A 300 kg transformer hangs by its two case sides from a two-leg sling at 60°. Behind each thin side, a plate must take the shackle. Datum: eye centre on the side's inner face; x along the side, y up, z into the case, in mm.

- Load at the eye: 1,470 N up and 850 N inward.
- A 5/8 in shackle passes through the eye. Above y 44, its inner leg needs a way 56 wide, open to the top.
- When not in use, the eye is closed by a plug for a 38 mm hole.
- The side has a 40 mm hole there, and M10 carriage bolts from outside at x ±128, y −44. A vent guard hangs on the same bolts.
- Two spreaders take the inward pull: tops at y 51, M10 carriage bolts from above at x ±50, z 25.
- The cover's underside is at y 62.5; bolt heads are 5.5 high.
- 6,000 a year.

The eye takes the shackle and the flange serves the spreaders. The plate is 4 mm S235, laser-cut, folded once, deburred and powder coated.

Above the 38 mm eye stand 25 mm of metal, so tear-out stress is 1,470 / (2 × 25 × 4) = 7 MPa. The eye is 2 mm smaller than the hole in the side, so the shackle bears on this plate first.

The top is folded inward as a flange 44 mm deep, which lies on both spreaders. The inward pull thus reaches them through four bolts in all, two on each plate, at no more than 850 / 2 = 425 N each. A notch 56 mm wide parts the flange over the eye and lets the shackle's inner leg rise.

The flange's top is at y 55. With bolt heads of 5.5 mm, 2 mm remain below the cover.

All four bolt holes are 11 mm squares. They hold the carriage bolts' necks, so each nut needs only one spanner.

The part in OpenSCAD (millimetres):

```openscad
// Lifting plate. Backs the lifting eye of a side, and its flange, parted for the shackle, takes the spreaders; the origin is the eye

$fn = 96;

WIDTH = 660;
SIDE_T = 2;
PLATE_T = 4;
LIFT_BOLT_Y = 128;
LIFT_BOLT_Z = 889;
EYE_Z = 933;
EYE_D = 38;
LIFT_EDGE = 20;
LIFT_TOP = 988;
LIFT_FLANGE = 44;
SHACKLE_GAP = 56;  // the notch in the flange over the eye, for a 5/8 in shackle
SHACKLE_Z = 977;
SPREADER_BOLT_X = 303;
SPREADER_Y = 50;
NECK_HOLE = 11;  // square, for the neck of an ISO 8678 M10 carriage bolt
BOTH = [-1, 1];

t = PLATE_T;
top = LIFT_TOP - EYE_Z;
bolt_y = LIFT_BOLT_Z - EYE_Z;
half_length = LIFT_BOLT_Y + LIFT_EDGE;
eps = 0.01;

function arc(centre, r, from, to, steps = 24) =
    [for (i = [0:steps]) let (a = from + (to - from) * i / steps)
        centre + r * [cos(a), sin(a)]];

// The edge view of the bent sheet, with an inner bend radius of t.
module bent() {
    centre = [top - 2 * t, 2 * t];
    polygon(concat(
        [[bolt_y - LIFT_EDGE, 0]],
        arc(centre, 2 * t, 270, 360),
        [[top, LIFT_FLANGE], [top - t, LIFT_FLANGE]],
        arc(centre, t, 360, 270),
        [[bolt_y - LIFT_EDGE, t]]
    ));
}

// The waste outside a corner of radius r, whose arc is centred on the origin.
module corner_waste(r) {
    difference() {
        square(r + eps);
        circle(r);
    }
}

difference() {
    rotate([90, 0, 90])
        linear_extrude(2 * half_length, center = true)
            bent();

    // rounded lower corners of the plate, eye and bolt holes
    translate([0, 0, -eps])
        linear_extrude(t + 2 * eps) {
            for (s = BOTH)
                translate([s * (half_length - 2 * t), bolt_y - LIFT_EDGE + 2 * t])
                    scale([s, -1])
                        corner_waste(2 * t);
            circle(d = EYE_D);
            for (s = BOTH)
                translate([s * LIFT_BOLT_Y, bolt_y])
                    square(NECK_HOLE, center = true);
        }

    // rounded corners of the flange and spreader bolt holes
    translate([0, top + eps, 0])
        rotate([90, 0, 0])
            linear_extrude(t + 2 * eps) {
                for (s = BOTH)
                    translate([s * (half_length - 2 * t), LIFT_FLANGE - 2 * t])
                        scale([s, 1])
                            corner_waste(2 * t);
                for (s = BOTH)
                    translate([s * SPREADER_Y, WIDTH / 2 - SIDE_T - SPREADER_BOLT_X])
                        square(NECK_HOLE, center = true);
            }

    // shackle notch
    translate([-SHACKLE_GAP / 2, SHACKLE_Z - EYE_Z, -eps])
        linear_extrude(LIFT_FLANGE + 2 * eps)
            offset(r = t / 2)
                offset(delta = -t / 2)
                    square([SHACKLE_GAP, LIFT_FLANGE]);
}
```
